Seven of these hold each track frame of a small tracked robot away from its hull, making 700 a year. Taking the hull wall's outer face as zero, the frame's inner side plate begins 66 mm outboard; the wall is 4 mm thick and has a 14 mm hole. An M10 x 130 bolt, threaded over its whole length, comes through the frame from outside, passes through this part and the wall, and takes a washer and nut inside the hull. The frame must already be clamped together on its bolts before it is hung on the hull. Half the loaded robot's weight, 535 N, acts 87 mm outside the wall and is shared by the seven, outdoors in wet and dirt.

Besides keeping a 66 mm distance, this piece has to act as the nut that closes the frame. I therefore thread its outer 20 mm M10, two bolt diameters, which suits aluminium. The rest is bored 10.5 mm, so the bolt runs through freely to its second nut in the hull. A piece that is round all over gives a spanner no hold while the frame is clamped, so this one has two milled flats, 19 mm across and 12 mm long, starting 5 mm from the wall's shoulder; they leave 4.25 mm of metal beside the bore.

It is turned from 6061 bar. The 22 mm body gives a flat shoulder around the wall's 14 mm hole. A 13.7 mm spigot enters that hole and locates the frame while the inner nuts go on. It is 3.5 mm long in a 4 mm wall, so the washer presses on the wall and never on the spigot. A 0.8 mm chamfer helps seven spigots find their holes together.

CAD program (CadQuery, mm):

```python
"""Standoff."""

import cadquery as cq

HULL_HALF = 200
CLEAR = {3: 3.4, 4: 4.5, 5: 5.5, 6: 6.6, 8: 8.5, 10: 10.5}  # clearance holes
TRACK_X = 287
PLATE_IN, PLATE_T = 16, 5
PLATE_OUT = PLATE_IN + PLATE_T
STANDOFF_D = 22
FRAME_BOLT = 10
STANDOFF_L = TRACK_X - PLATE_OUT - HULL_HALF
STANDOFF_THREAD, STANDOFF_HOLE, STANDOFF_SPIGOT = 20, 14, 3.5  # it screws onto its bolt, and its spigot enters the wall
STANDOFF_FLATS, STANDOFF_FLATS_UP, STANDOFF_FLATS_L = 19, 5, 12  # for a spanner: width across, distance from the wall, length

STANDOFF_PROFILE = [
    (CLEAR[FRAME_BOLT] / 2, -STANDOFF_SPIGOT),
    (STANDOFF_HOLE / 2 - 0.15 - 0.8, -STANDOFF_SPIGOT),
    (STANDOFF_HOLE / 2 - 0.15, -STANDOFF_SPIGOT + 0.8),
    (STANDOFF_HOLE / 2 - 0.15, 0),
    (STANDOFF_D / 2 - 0.5, 0),
    (STANDOFF_D / 2, 0.5),
    (STANDOFF_D / 2, STANDOFF_L - 0.5),
    (STANDOFF_D / 2 - 0.5, STANDOFF_L),
    (FRAME_BOLT / 2, STANDOFF_L),
    (FRAME_BOLT / 2, STANDOFF_L - STANDOFF_THREAD),
    (CLEAR[FRAME_BOLT] / 2, STANDOFF_L - STANDOFF_THREAD),
]

piece = cq.Workplane("XZ").polyline(STANDOFF_PROFILE).close().revolve(360, (0, 0), (0, 1))

flats = (
    cq.Workplane("XY", origin=(0, 0, STANDOFF_FLATS_UP))
    .pushPoints([(s * (STANDOFF_FLATS + STANDOFF_D) / 2, 0) for s in (1, -1)])
    .box(STANDOFF_D, STANDOFF_D, STANDOFF_FLATS_L, centered=(True, True, False))
)

result = piece.cut(flats)
```
